The whole load of a container spreader hangs on four of these. Each enters the corner fitting's hole, 124.5 x 63.5 (ISO 1161), is turned by 90 degrees and then lifts. Heights count from the underside of the spreader's end beam.

- A bush with a 50.2 mm bore guides it up to 85. A guide sleeve of 50.3 bore ends at -45.
- It hangs on an M48 x 2 nut, 38 high, whose seat is at 95.
- A drive shaft with a hexagon of 21.8 across flats reaches down to 122 from above and turns it with up to 250 Nm, unloaded.

Four share 40 t, 98 kN each; plan for two carrying everything, 196 kN. It gets struck when it misses the hole. Salt air, thousands of lifts a month. 600 a year.

A broken lock drops a container, so I want tough steel with its grain running round from shank to head. That means a drop forging in 42CrMo4, and 600 a year pay for the die. It is forged on its side, with the head's flats formed in the die, then quenched and tempered to 32 HRC, and only then turned and broached: quenching would warp and scale a finished shank and thread, and steel of this hardness can still be cut.

The head is 104 x 56, which passes the hole with 20.5 and 7.5 mm to spare. Turned by 90 degrees, it laps the hole's 63.5 width by 20 mm on each side. Its shoulder is at -46, just under the guide sleeve, and below it the head tapers to 40 mm to find the hole.

The shank is 50, with an M48 x 2 thread that ends 8 mm above the nut. The relief under the thread, 45 mm in diameter, is the weakest section: 196 kN over 1,590 mm² is 123 MPa. A 22 mm hexagon socket, 24 deep, takes the drive.

Under thousands of lifts a month, cracks would start in sharp corners, so the shank meets the head in a 2.5 mm radius, and the relief has 1 mm radii. The head's flats stand only 3 mm outside the shank: a 3 mm radius would end right on their edges, while this one leaves 0.5 mm of shoulder. At -45 it is 51 mm across, wider than the guide sleeve's bore, so I ask the sleeve's designer to chamfer its mouth by 3 mm.

CAD program (CadQuery, mm):

```python
"""Twistlock."""

import math

import cadquery as cq

LOCK_D = 50
LOCK_THREAD = 48
LOCK_HEAD = (104, 56)
LOCK_NECK = 46
LOCK_BUSH_H = 85
LOCK_SOCKET = 22
LOCK_TIP = 103
HEAD_RADIUS = 2.5  # the head's flats stand 3 outside the shank
RELIEF_RADIUS = 1
SOCKET_DEEP = 24
SOCKET_PILOT = (22.5, 30)

LOCK_SEAT = LOCK_BUSH_H + 10


def make_twistlock():
    long, wide = LOCK_HEAD
    top = LOCK_SEAT + 46

    # a drop forging, quenched and tempered to 32 HRC
    part = (
        cq.Workplane("XZ")
        .polyline([
            (0, -LOCK_TIP),
            (20, -LOCK_TIP),
            (long / 2, -62),
            (long / 2, -LOCK_NECK),
            (LOCK_D / 2, -LOCK_NECK),
            (LOCK_D / 2, LOCK_SEAT - 4),
            ((LOCK_THREAD - 3) / 2, LOCK_SEAT - 4),
            ((LOCK_THREAD - 3) / 2, LOCK_SEAT),
            (LOCK_THREAD / 2, LOCK_SEAT),
            (LOCK_THREAD / 2, top - 2),
            ((LOCK_THREAD - 4) / 2, top),
            (0, top),
        ])
        .close()
        .revolve(360, (0, 0, 0), (0, 1, 0))
    )

    # where the shank meets the head
    part = (
        part.edges("%CIRCLE")
        .filter(lambda e: abs(e.radius() - LOCK_D / 2) < 0.01 and e.Center().z < 0)
        .fillet(HEAD_RADIUS)
    )
    # both corners of the thread relief
    part = (
        part.edges("%CIRCLE")
        .filter(lambda e: abs(e.radius() - (LOCK_THREAD - 3) / 2) < 0.01)
        .fillet(RELIEF_RADIUS)
    )

    flats = (
        cq.Workplane("XY", origin=(0, 0, -LOCK_TIP))
        .pushPoints([(0, s * (long + wide / 2) / 2) for s in (-1, 1)])
        .rect(2 * long, long - wide / 2)
        .extrude(LOCK_TIP - LOCK_NECK)
    )
    socket = (
        cq.Workplane("XY", origin=(0, 0, top))
        .polygon(6, LOCK_SOCKET / math.cos(math.pi / 6))
        .extrude(-SOCKET_DEEP)
    )
    pilot = (
        cq.Workplane("XY", origin=(0, 0, top))
        .circle(SOCKET_PILOT[0] / 2)
        .extrude(-SOCKET_PILOT[1])
    )
    return part.cut(flats).cut(socket).cut(pilot)


result = make_twistlock()
```
